A removable vessel holds the minced meat in a table-top stuffer while a piston presses it out. Heights are from the base's deck, on which the vessel stands.

- Load: at least 1.9 L below the piston once its seal has entered.
- Piston: 120.2 mm across. An O-ring 14 mm behind its face has a 3.95 mm cord on a 114.7 mm floor, and wants 10 to 20% squeeze. The piston goes down to the vessel's floor.
- Raised, the piston's face is 209.5 mm up, and the vessel slides out to the front.
- Frame: 68 mm from the axis at the deck, 78 mm at the top.
- The deck has a channel of 21 mm radius, falling 8° to the front; its axis is 6 mm up at the front wall.
- Outlet pipe at the front: 27 mm bore, 30 outside, axis 6 mm up.
- Pressure: 3 bar at worst.
- Washed by hand; 20,000 a year.

A seam would cut the O-ring and hold old meat, so the vessel is deep-drawn in one piece from 1.2 mm stainless 304. At 3 bar the wall sees only 0.3 x 60.8 / 1.2 = 15 MPa.

The 121.6 mm bore squeezes the O-ring by 13%. At 205 mm height the rim passes 4.5 mm under the raised piston, and 2.14 L remain below it when the seal enters. The rim flares out to 139 mm to lead the seal in.

A trough in the floor lies in the deck's channel with 1.5 mm of play and carries meat down to the port. The port is 27 mm wide but flat-topped at 13 mm height. The O-ring's centre stops at 15.2 mm, so it never meets the port's edge.

The lowest 24 mm form a band stepped in by 0.2 mm, sloping 30° from the wall so that its bend still fits. The band's bore is 121.2 mm, and over the last 9 mm of stroke the squeeze rises to (3.95 - 3.25) / 3.95 = 18%. A 0.4 mm step would bring it to 23%, above the wanted range. Outside, the band is 123.6 mm across; the designers of the outlet pipe and of the tabs welded to its sides are asked to cope them to that.

The part in FreeCAD (millimetres):

```python
"""Canister. Deep-drawn in one piece. The flared rim leads the piston in, and the trough in the floor leads the meat to the port."""

import FreeCAD as App
import Part
from FreeCAD import Vector
from math import hypot, radians, sin, tan

TROUGH_R = 19.5
TROUGH_SLOPE = 8
CAN_D, CAN_H, CAN_T, RIM_D, FLARE_R, CORNER_R = 124, 205, 1.2, 139, 4, 4
BAND_H, BAND_STEP, BAND_SLOPE = 24, 0.2, 30  # the band at its foot is a step of the last draw, not a cup that is welded on
FLOOR_BLEND_R = 5  # from the floor into the trough
CAN_BORE, BAND_D = CAN_D - 2 * CAN_T, CAN_D - 2 * BAND_STEP
OUTLET_Z = 6
THROAT_D = 27
PORT_TOP = 13  # the opening in the wall is flat-topped, so that the O-ring never meets its edge


def slope(angle):
    return tan(radians(angle))


def turned(*profile):
    """A body of revolution about z, from its (radius, z) corners; a third value rounds that corner."""
    points = [Vector(0, corner[0], corner[1]) for corner in profile]
    edges, last = [], points[-1]
    for before, point, after, corner in zip(points[-1:] + points, points, points[1:] + points[:1], profile):
        if any(corner[2:]):
            radius = corner[2]
            back, ahead = (before - point).normalize(), (after - point).normalize()
            half = back.getAngle(ahead) / 2
            start, end = point + back * (radius / tan(half)), point + ahead * (radius / tan(half))
            middle = point + (back + ahead).normalize() * (radius / sin(half) - radius)
            edges.append(Part.LineSegment(last, start).toShape())
            edges.append(Part.Arc(start, middle, end).toShape())
            last = end
        else:
            edges.append(Part.LineSegment(last, point).toShape())
            last = point
    return Part.Face(Part.Wire(edges)).revolve(Vector(0, 0, 0), Vector(0, 0, 1), 360)


def cylinder(radius, height):
    """A cylinder about z, centred on the origin, with its seam at the back."""
    body = Part.makeCylinder(radius, height, Vector(0, 0, -height / 2))
    return body.rotated(Vector(0, 0, 0), Vector(0, 0, 1), 90)


def trough(radius):
    """The sloping round channel that runs forward to the outlet."""
    channel = cylinder(radius, 3 * CAN_D).rotated(Vector(0, 0, 0), Vector(1, 0, 0), 90 + TROUGH_SLOPE)
    return channel.translated(Vector(0, -CAN_BORE / 2, OUTLET_Z))


def pot(inset):
    """The solid within and over the canister's outer face, or a face so far inside it."""
    band, wall, rim = BAND_D / 2 - inset, CAN_D / 2 - inset, CAN_H - CAN_T + inset
    step_top = BAND_H + inset * slope(BAND_SLOPE / 2)
    step_foot = step_top - BAND_STEP / slope(BAND_SLOPE)

    def at_floor(edge):
        """Whether the edge is the one between the floor and the trough."""
        return isinstance(edge.Curve, Part.Ellipse) and abs(edge.CenterOfMass.z - inset) < 0.01

    def at_foot(edge):
        """Whether the edge runs round the foot of the band."""
        middle = edge.discretize(3)[1]
        on_band = abs(hypot(middle.x, middle.y) - band) < 0.01
        return on_band and middle.z < BAND_H / 2 and not isinstance(edge.Curve, (Part.Line, Part.LineSegment))

    side = CAN_D + 20
    body = Part.makeBox(side, side, 2 * CAN_D, Vector(-side / 2, -side / 2, inset)).fuse(trough(TROUGH_R - inset))
    body = body.makeFillet(FLOOR_BLEND_R + inset, [edge for edge in body.Edges if at_floor(edge)])
    body = body.common(
        turned((0, -BAND_H), (band, -BAND_H), (band, step_foot, inset), (wall, step_top, CAN_T - inset),
               (wall, rim, FLARE_R + inset), (CAN_D, rim), (CAN_D, CAN_H + 10 + inset), (0, CAN_H + 10 + inset))
    )
    return body.makeFillet(CORNER_R - inset, [edge for edge in body.Edges if at_foot(edge)])


port_r = PORT_TOP - OUTLET_Z
port_y = -(CAN_BORE / 2 - 3)
flat = THROAT_D / 2 - port_r  # half the width of the flat top
diagonal = port_r * sin(radians(45))
left, right = Vector(-THROAT_D / 2, port_y, OUTLET_Z), Vector(THROAT_D / 2, port_y, OUTLET_Z)
top_left, top_right = Vector(-flat, port_y, PORT_TOP), Vector(flat, port_y, PORT_TOP)
port_outline = Part.Wire([
    Part.Arc(left, Vector(0, port_y, OUTLET_Z - THROAT_D / 2), right).toShape(),
    Part.Arc(right, Vector(flat + diagonal, port_y, OUTLET_Z + diagonal), top_right).toShape(),
    Part.LineSegment(top_right, top_left).toShape(),
    Part.Arc(top_left, Vector(-flat - diagonal, port_y, OUTLET_Z + diagonal), left).toShape(),
])
port = Part.Face(port_outline).extrude(Vector(0, -10, 0))

canister = pot(0).cut(pot(CAN_T)).common(cylinder(RIM_D / 2, 3 * CAN_H)).cut(port)

result = canister
Part.show(result)
```
